One of the robot's scanners has to sit over a steering unit at the right rear corner. It weighs 250 g, is 58 mm square, and has four M3 threads on 34 x 34 in its base. Hold it steady; 150 a year.

Zero is the steering axis at deck height, with x to the robot's left, y to the rear and z up.
- Scanner: centre at x -17, y 37; base at z 69.
- Below it, a cable loop rises to z 62.4.
- Battery box: a wall facing the rear at y -80, with M3 threads at x -39 and -20, z 48.
- Deck skirt: two M4 threads facing left, at y 14 and 30, z -16. The 12 mm sleeves on them end at x 83.
- The rear wall's lip lies at deck height, from y 42 to the rear.

The frame is welded, so expect its two fixing places to be 1 to 2 mm off from each other. The bracket comes off when the steering is serviced.

Two fixing places at right angles suggest an L-shaped shelf with a foot at the end of each arm. One sheet of 3 mm S235 does it, laser cut and bent twice. Its underside lies at z 66, 3.6 mm above the cable loop.

The arm toward the battery box narrows to a 35 mm strap and turns down into a tab with two holes. These are 7 mm for M3 screws, and the leg has slots of 4.5 x 8.5 mm along y for its M4 screws, because the frame strays by up to 2 mm between box and deck. The bracket so has 2 mm of play in x and 2.25 mm in y and z. With 4 mm holes in the tab and round 4.5 mm holes in the leg it would have only 0.5 mm in x, 0.25 mm in y and 0.75 mm in z.

The tab's screws have 12 mm washers for M3, 1 mm thick, which still lap the hole's edge by 0.5 mm when the screw stands 2 mm off its middle. The washers use up some of the screws' length, so these are M3 x 8.

The other arm is 60 mm wide and turns down at x 83 as a leg, to z -22. It must pass in front of the rear wall's lip at y 42, so its lower part is only 32 mm wide and ends at y 38. Above the lip it flares to 44 mm, and then to the full width at the bend.

Two feet far apart keep the scanner from rocking. Four 3.4 mm holes take its screws from below.

The part in CadQuery (millimetres):

```python
"""Rear lidar bracket. An L-shaped shelf: one arm goes down to the deck's skirt, the other narrows to a strap and goes to the battery box.

The origin is the robot's: the brief's zero lies at x -234, y 218, z 199 here. The axes point the same way."""

import cadquery as cq

WALL_T = 3
BOX_REAR = 138
REAR_BAY_HALF = 163
CLEAR = {2.5: 2.9, 3: 3.4, 4: 4.5, 5: 5.5, 6: 6.6, 8: 9, 12: 13.5}  # ISO 273 medium
WELDED_CLEAR = 7  # for the M3 screws into the battery box, under 12 mm washers; the leg's M4 threads lie in another piece of the welded frame
WELDED_SLOT = 8.5  # length of the leg's slots, along y

LIDAR_SEAT = 268
REAR_LIDAR = (-251, 255)
LIDAR_SCREWS = 2 * 17  # the lidar's M3 pattern, a square
SHELF_OUT, SHELF_REAR, SHELF_ARM, SHELF_STRAP, SHELF_LEG, SHELF_LEG_UNDER, SHELF_TAB_UNDER = -281, 284, 60, 35, 32, 177, 238
SHELF_SPACER = 12
SHELF_FLARE, SHELF_FLARE_Z = 12, 224  # the leg widens toward the shelf
SHELF_LEG_X = SHELF_SPACER - REAR_BAY_HALF
SHELF_FRONT = SHELF_REAR - SHELF_ARM
SHELF_LEG_SCREWS = [(SHELF_FRONT + SHELF_LEG / 2 + i * 8, 183) for i in (-1, 1)]
SHELF_TAB_X, SHELF_TAB_Z = (SHELF_OUT + 8, SHELF_OUT + SHELF_STRAP - 8), 247


def folded(plane, root, under, way):
    """The section of sheet bent down from the shelf; the bend starts at root and goes way (1 or -1)."""
    inside, outside = root + way * WALL_T, root + way * 2 * WALL_T
    bend_end = LIDAR_SEAT - 2 * WALL_T
    return (
        plane.moveTo(root - way * WALL_T, LIDAR_SEAT)
        .lineTo(root, LIDAR_SEAT)
        .tangentArcPoint((outside, bend_end), relative=False)
        .lineTo(outside, under)
        .lineTo(inside, under)
        .lineTo(inside, bend_end)
        .tangentArcPoint((root, LIDAR_SEAT - WALL_T), relative=False)
        .lineTo(root - way * WALL_T, LIDAR_SEAT - WALL_T)
        .close()
    )


leg_root, tab_root, strap = SHELF_LEG_X - WALL_T, BOX_REAR + 2 * WALL_T, SHELF_OUT + SHELF_STRAP
flange, leg_back = LIDAR_SEAT - 6 * WALL_T, SHELF_FRONT + SHELF_LEG

shelf = (
    cq.Workplane("XY", origin=(0, 0, LIDAR_SEAT - WALL_T))
    .polyline([
        (SHELF_OUT, tab_root), (strap, tab_root), (strap, SHELF_FRONT - SHELF_ARM + SHELF_STRAP), (SHELF_OUT + SHELF_ARM, SHELF_FRONT),
        (leg_root, SHELF_FRONT), (leg_root, SHELF_REAR), (SHELF_OUT, SHELF_REAR),
    ])
    .close()
    .extrude(WALL_T)
    .edges("|Z and <X and >Y")
    .fillet(2)
)

leg = folded(cq.Workplane("XZ", origin=(0, SHELF_REAR, 0)), leg_root, SHELF_LEG_UNDER, 1).extrude(SHELF_ARM)
leg_plane = cq.Workplane("YZ", origin=(SHELF_LEG_X, 0, 0))
leg_relief = (
    leg_plane
    .polyline([
        (SHELF_REAR, flange), (leg_back + SHELF_FLARE, flange), (leg_back, SHELF_FLARE_Z),
        (leg_back, SHELF_LEG_UNDER), (SHELF_REAR, SHELF_LEG_UNDER),
    ])
    .close()
    .extrude(WALL_T)
)
leg_slots = leg_plane.pushPoints(SHELF_LEG_SCREWS).slot2D(WELDED_SLOT, CLEAR[4]).extrude(WALL_T)

tab = folded(cq.Workplane("YZ", origin=(SHELF_OUT, 0, 0)), tab_root, SHELF_TAB_UNDER, -1).extrude(SHELF_STRAP)
tab_holes = (
    cq.Workplane("XZ", origin=(0, BOX_REAR + WALL_T, 0))
    .pushPoints([(x, SHELF_TAB_Z) for x in SHELF_TAB_X])
    .circle(WELDED_CLEAR / 2)
    .extrude(WALL_T)
)

lidar_holes = (
    cq.Workplane("XY", origin=(*REAR_LIDAR, LIDAR_SEAT - WALL_T))
    .rarray(LIDAR_SCREWS, LIDAR_SCREWS, 2, 2)
    .circle(CLEAR[3] / 2)
    .extrude(WALL_T)
)

result = (
    shelf.union(leg)
    .cut(leg_relief)
    .union(tab)
    .cut(leg_slots)
    .cut(tab_holes)
    .cut(lidar_holes)
)
```
